- This hook reaches under a table's end and holds a ball launcher there, together with one on the other side.
- Datum: its upper bolt, x across, y away from the table, z up.
- Frame plate: on the table's side of the hook, which lies against its face at y -6. M4 bolts at z 0 and z -12, running along y. The plate's bend leaves 7 mm above the upper bolt.
- Screwed foot: internal thread M12 x 1, 19 deep, upright at x -31.6, y -199.5. The hook must end there at z -12, with thread enough for 12 mm of adjustment.
- Table: surface at z 20; top and apron reach down to z -55 between plate and foot.
- The foot is pressed down with up to 80 N.
- Quantity 3,000 a year, for indoor use.

The foot's M12 x 1 thread settles the outside at 12 mm. I use S355 tube with a 2 mm wall, since the thread still leaves about 1.4 mm of it.

The tube drops from the plate, runs out and rises to the foot, with bends of 26 mm radius. Its arm lies 112 mm below the upper bolt, so its top is at z -106 and clears the apron by 51 mm. The arm is splayed 9° to reach the foot's place.

80 N at 202 mm makes 16.2 N m. The worst section is the lower bolt hole, where about 72 mm³ of section modulus remains: 225 MPa, against a yield of 355.

The end is threaded for 24 mm, more than the foot's full depth. The upper end stops 6.5 mm above the bolt. After bending, the tube is drilled, threaded and, with the thread masked, powder-coated.

The part in build123d (millimetres):

```python
"""Hook left. The upper bolt lies at z = 196."""

import math
from build123d import *

def sin(degrees):
    return math.sin(math.radians(degrees))


def cos(degrees):
    return math.cos(math.radians(degrees))


def tan(degrees):
    return math.tan(math.radians(degrees))


def polar(r, degrees, centre=(0, 0)):
    return centre[0] + r * cos(degrees), centre[1] + r * sin(degrees)


PIN_DRAFT = 0.6
SHEET, SHEET_R = 2, 2
PLATE_TOP = 207
UNDER_FLANGE = PLATE_TOP - SHEET - SHEET_R - 0.5  # what lies on the front plate ends below its bend
LOW_ROW = 177
BRACKET_ROWS = (196, LOW_ROW)
HOOK_D = 12
HOOK_WALL = 2
HOOK_R = 26
HOOK_SPLAY = 9
HOOK_TOP, HOOK_BOTTOM, HOOK_REACH, HOOK_END, HOOK_BOLTS = UNDER_FLANGE, 84, 202, 184, (BRACKET_ROWS[0], 184)


def facing(point, direction):
    return Plane(point, z_dir=direction).location


def boss(d, z0, z1, draft=PIN_DRAFT, mode=Mode.ADD):
    """A round from z0 to z1, d across at z1 and wider at its root."""
    height, root = abs(z1 - z0), Plane((0, 0, z0), z_dir=(0, 0, z1 - z0))
    add(Solid.make_cone(d / 2 + height * tan(draft), d / 2, height, root) if draft else Solid.make_cylinder(d / 2, height, root), mode=mode)


def bore(d, z0, z1, draft=0):
    boss(d, z0, z1, draft, Mode.SUBTRACT)


def bent(points, radius, d, wall=0):
    """Rod or tube through the points, with one bend radius."""
    with BuildPart() as part:
        with BuildLine() as path:
            FilletPolyline(*points, radius=radius)
        with BuildSketch(Plane(points[0], z_dir=Vector(points[1]) - Vector(points[0]))):
            Circle(d / 2)
            if wall:
                Circle(d / 2 - wall, mode=Mode.SUBTRACT)
        sweep(path=path.wire())
    return part.part


side = -1

reach = polar(HOOK_REACH, -90 + side * HOOK_SPLAY)
with BuildPart() as part:
    add(bent([(0, 0, HOOK_TOP), (0, 0, HOOK_BOTTOM), (*reach, HOOK_BOTTOM), (*reach, HOOK_END)], HOOK_R, HOOK_D, HOOK_WALL))
    with Locations(*[facing((0, 0, z), (0, 1, 0)) for z in HOOK_BOLTS]):
        bore(4.2, -HOOK_D, HOOK_D)

result = part.part
```
